- Houses the 400 V connections on the side of a gear motor; fitters wire it on site.
- Datum: centre of its seat on the bare iron frame; x toward the fan, y up, z outward.
- The seat is a flat oval pad, 96 x 80 mm, 101 mm from the motor axis, in a 106 mm round recess in the 240 mm jacket.
- Frame holes: M6 at (0, ±32), M4 for earth at (-22, -30), 20 mm for leads at (-31, 0). A rubber ring, 29.8 x 17 x 2 mm, seals the lead hole.
- Terminal board: 32 x 50 mm, centred at (8, 0). Its M4 screws at (8, ±9) reach 6 mm below it; its stud tips stand 26 mm above its base, with 25 mm free beyond them.
- Cable gland: M20 x 1.5, 24 mm hexagon, pointing down.
- Lid: 104 mm across, M4 screws at (±42, 0), joint at z = 68 at most.
- Dust, drips, spray, 40 °C.
- 300 a year.

The recess makes this a round box, 104 mm across, with 1 mm free all round. At 300 a year I sand cast it in A356 with 5 mm walls. The lugs for the lid screws hang 18 mm down from the rim and undercut the room, so a sand core forms the inside.

The floor is 7.5 mm thick, so the board's screws get their 6 mm of thread and stop short of the frame. The studs then end at 33.5 mm. With the rim at 63 mm, 29.5 mm is left for bending wires.

The ring lies in a recess 1.6 mm deep. It is squeezed by 0.4 mm while the metal floor still seats on the frame. The earth screw passes through a raised pad by a 4.5 mm hole and threads into the iron itself.

The gland's neck is 28 mm wide, enough for the hexagon's corners. Its axis is 23 mm above the seat, which lets the neck pass the jacket with about 2 mm to spare.

The model, in FreeCAD:

```python
"""Terminal box."""

import FreeCAD as App
import Part
from FreeCAD import Vector

STOCK = 3
BOX_D = 104
BOX_H = 63
NECK_Z = 23
NECK_D = 28
NECK_W = 36
NECK_L = 66
GLAND_M = 20
LID_SCREWS = [(42, 0), (-42, 0)]
BOX_WALL = 5
BOX_FLOOR = 7.5
BOX_LUG = 12
BOX_LUG_L = 18
BOX_SPOT = 12
SPOT_DEPTH = 1.5
BOX_SCREWS, EARTH_AT, LEAD_AT, LEAD_D = [(0, -32), (0, 32)], (-22, -30), -31, 20
RING_RECESS = 30
RING_DEPTH = 1.6
EARTH_SEAT = 9
EARTH_SPOT = 16
BOARD_AT = 8
STUD_PITCH = 18
BOARD_SCREWS = [(BOARD_AT, side * STUD_PITCH / 2) for side in (-1, 1)]


def disc(d, z0, z1, at=(0, 0)):
    return Part.makeCylinder(d / 2, z1 - z0, Vector(*at, z0))


def bore(shape, d, z0, z1, at):
    for place in at:
        shape = shape.cut(disc(d, z0, z1, place))
    return shape


def slot(a, b, d, sweep):
    """A slot of width d with its end arcs centred on a and b, extruded along sweep."""
    tip = (b - a).normalize() * (d / 2)
    side = sweep.cross(b - a).normalize() * (d / 2)
    wire = Part.Wire([
        Part.LineSegment(a - side, b - side).toShape(),
        Part.Arc(b - side, b + tip, b + side).toShape(),
        Part.LineSegment(b + side, a + side).toShape(),
        Part.Arc(a + side, a - tip, a - side).toShape(),
    ])
    return Part.Face(wire).extrude(sweep)


def box_mouth():
    z0, height = BOX_H - BOX_LUG_L, BOX_LUG_L + 2 * STOCK
    mouth = disc(BOX_D - 2 * BOX_WALL, z0, z0 + height)
    for u, v in LID_SCREWS:
        lug = slot(Vector(u, v, z0), Vector(1.4 * u, v, z0), BOX_LUG, Vector(0, 0, height))
        mouth = mouth.cut(lug)
    corners = [e for e in mouth.Edges
               if e.BoundBox.ZLength > 1 and abs(e.CenterOfMass.x) > LID_SCREWS[0][0] + 1]
    return mouth.makeFillet(3, corners)


def box_outside():
    neck = slot(Vector(0, -NECK_L, NECK_Z), Vector(0, -NECK_L, NECK_Z + NECK_W - NECK_D),
                NECK_D, Vector(0, NECK_L / 2, 0))
    body = disc(BOX_D, 0, BOX_H).fuse(neck)
    # where the neck meets the round wall
    joint = [e for e in body.Edges
             if e.BoundBox.ZMin > 1 and e.BoundBox.ZMax < BOX_H - 1
             and e.BoundBox.YMin > -BOX_D / 2 - STOCK]
    return body.makeFillet(1.5, joint)


def box_inside():
    room = disc(BOX_D - 2 * BOX_WALL, BOX_FLOOR, BOX_H - BOX_LUG_L)
    room = room.makeFillet(3, [e for e in room.Edges if e.BoundBox.ZMax < BOX_FLOOR + 1])
    room = room.fuse(box_mouth()).removeSplitter()
    # pad of the earth terminal
    earth = Vector(*EARTH_AT, 0)
    return room.cut(slot(earth, earth * 1.6, BOX_LUG, Vector(0, 0, EARTH_SEAT + 2)))


box = box_outside().cut(box_inside())
box = box.cut(Part.makeCylinder(GLAND_M / 2, NECK_L / 3, Vector(0, -NECK_L, NECK_Z), Vector(0, 1, 0)))
box = bore(box, LEAD_D, 0, BOX_FLOOR, [(LEAD_AT, 0)])
box = bore(box, 6.6, 0, BOX_FLOOR, BOX_SCREWS)
box = bore(box, RING_RECESS, 0, RING_DEPTH, [(LEAD_AT, 0)])
box = bore(box, 4, 0, BOX_FLOOR, BOARD_SCREWS)
box = bore(box, BOX_SPOT, BOX_FLOOR - SPOT_DEPTH, BOX_FLOOR, BOX_SCREWS)
box = bore(box, 4.5, 0, EARTH_SEAT, [EARTH_AT])  # the earth screw goes through, into the frame
box = bore(box, EARTH_SPOT, EARTH_SEAT, EARTH_SEAT + STOCK, [EARTH_AT])
box = bore(box, 4, BOX_H - 13, BOX_H, LID_SCREWS)

result = box
Part.show(result)
```
